A camera quadcopter stands on two splayed legs, and this part holds the top of one leg under the frame. The datum is the point where the leg's axis meets the underside of the lower plate.

- Leg: tube of 20 mm outside diameter, 30 degrees off the vertical, leaning outboard. Its upper end lies 11 mm down the axis.
- Frame: a flat plate with four 3.2 mm holes, centred on the datum, 26 mm apart across the craft and 35 mm fore and aft. Threaded M3 spacers stand above them.
- Landing load: 50 N upward at the skid, 102 mm outboard, 177 mm below and 46 mm aft of the datum.
- The leg must neither pull out nor turn, and should be replaceable.
- Used on wet grass.
- Yearly need: 6,000, left and right.

The load tips the socket by 50 × 102 = 5,100 N mm sideways and 50 × 46 = 2,300 N mm fore and aft. Over the 26 x 35 mm pattern, the worst screw sees about 130 N, which M3 screws into the spacers carry easily. The flange is 42 x 45 mm and 3.5 mm thick.

Injection moulding in PA6-GF30 gives flange and slanting sleeve in one piece. A deep moulded bore needs draft, though, and a tapered bore would hold a straight tube only at one end. So it is moulded undersize and then drilled to 20.25 mm, parallel over the 49 mm of leg that it holds.

The sleeve reaches 60 mm down the axis. It is 24 mm across at the mouth and thickens toward the plate, where the bending is greatest. An M3 cross bolt, 40 mm down between two flat pads, stops the leg from pulling out or turning, and comes out for a new leg. The part is symmetrical fore and aft, so it fits both sides.

The model, in FreeCAD:

```python
"""Leg socket."""

import math
import FreeCAD as App
import Part
from FreeCAD import Vector

ARM_Z = 209  # arm plane over the floor
DRAFT = 1
M3_CLEAR = 3.2
PLATE_T, PLATE_GAP = 2, 35
LEG_D = 20
LEG_SPLAY = 30
LEG_L = 184
SKID_Z = 12 - ARM_Z
LEG_FOOT = 10
SOCKET_L, SOCKET_MOUTH_D, SOCKET_BORE = 60, 24, 20.25
FLANGE_L, FLANGE_W, FLANGE_T, FLANGE_SCREWS = 42, 45, 3.5, (26, 35)  # screwed into spacers, so that both plates take a landing
CROSS_BOLT_AT, PAD_W, PAD_Y = 40, 8, 12.5
UPPER_Z = PLATE_GAP / 2  # underside of each plate
LOWER_Z = -UPPER_Z - PLATE_T
LEG_RISE = (LOWER_Z - SKID_Z) / math.cos(math.radians(LEG_SPLAY))  # skid to lower plate, along the leg
LEG_TOP = LEG_RISE - LEG_FOOT - LEG_L  # lower plate to the end of the leg


def slope(angle):
    return math.tan(math.radians(angle))


def taper(d, height, angle=DRAFT):
    """A round boss or core on z = 0 that narrows upward, or widens if the angle is negative."""
    return Part.makeCone(d / 2, d / 2 - height * slope(angle), height)


def rectangle(length, width, z):
    """A rectangular wire centred on the z axis."""
    x, y = length / 2, width / 2
    return Part.makePolygon([Vector(-x, -y, z), Vector(x, -y, z), Vector(x, y, z), Vector(-x, y, z), Vector(-x, -y, z)])


def rounded_rectangle(length, width, radius, x=0, z=0):
    """A rectangular wire with round corners, centred on (x, 0, z)."""
    dx, dy = length / 2 - radius, width / 2 - radius
    arcs = [
        Part.makeCircle(radius, Vector(x + sx * dx, sy * dy, z), Vector(0, 0, 1), start, start + 90)
        for sx, sy, start in ((1, 1, 0), (-1, 1, 90), (-1, -1, 180), (1, -1, 270))
    ]
    edges = []
    for arc, following in zip(arcs, arcs[1:] + arcs[:1]):
        edges += [arc, Part.makeLine(arc.Vertexes[-1].Point, following.Vertexes[0].Point)]
    return Part.Wire(edges)


FLANGE_PLANE = App.Placement(Vector(0, 0, 0), App.Rotation(Vector(0, 1, 0), LEG_SPLAY))  # the lower plate's underside, seen from the socket, whose z runs up the leg


def leg_socket_body():
    """The socket as moulded, with a cored bore."""
    sleeve = taper(SOCKET_MOUTH_D, SOCKET_L + 10, -0.6).translated(Vector(0, 0, -SOCKET_L))

    # pads for the cross bolt
    pad_z = -CROSS_BOLT_AT - 6
    pad_l = 2 * (PAD_Y - 6 * slope(0.6))
    growth = 2 * SOCKET_L * slope(0.6)
    pads = Part.makeLoft([
        rectangle(PAD_W, pad_l, pad_z),
        rectangle(PAD_W + growth, pad_l + growth, pad_z + SOCKET_L),
    ], True, True)

    flange = Part.makeLoft([
        rounded_rectangle(FLANGE_L, FLANGE_W, 5),
        rounded_rectangle(FLANGE_L - 0.3, FLANGE_W - 0.3, 4.85, FLANGE_T * slope(LEG_SPLAY), -FLANGE_T),
    ], True)
    flange = flange.transformed(FLANGE_PLANE.toMatrix())

    above = Part.makeBox(100, 100, 50, Vector(-50, -50, 0)).transformed(FLANGE_PLANE.toMatrix())
    core = taper(LEG_D - 0.2, SOCKET_L + 10).translated(Vector(0, 0, -SOCKET_L))
    body = sleeve.fuse(pads).removeSplitter().fuse(flange)
    return body.cut(above).removeSplitter().cut(core)


socket = leg_socket_body()
bore = Part.makeCylinder(SOCKET_BORE / 2, SOCKET_L, Vector(0, 0, -LEG_TOP - SOCKET_L))
socket = socket.cut(bore)
bore_tip = Part.makeCone(SOCKET_BORE / 2, 0, SOCKET_BORE / 2 / slope(59), Vector(0, 0, -LEG_TOP))
socket = socket.cut(bore_tip)
cross_bolt = Part.makeCylinder(M3_CLEAR / 2, 2 * LEG_D, Vector(0, -LEG_D, -CROSS_BOLT_AT), Vector(0, 1, 0))
socket = socket.cut(cross_bolt)
for x in (-FLANGE_SCREWS[0] / 2, FLANGE_SCREWS[0] / 2):
    for y in (-FLANGE_SCREWS[1] / 2, FLANGE_SCREWS[1] / 2):
        screw = Part.makeCylinder(M3_CLEAR / 2, 4 * FLANGE_T, Vector(x, y, -2 * FLANGE_T))
        socket = socket.cut(screw.transformed(FLANGE_PLANE.toMatrix()))

result = socket.removeSplitter()
Part.show(result)
```
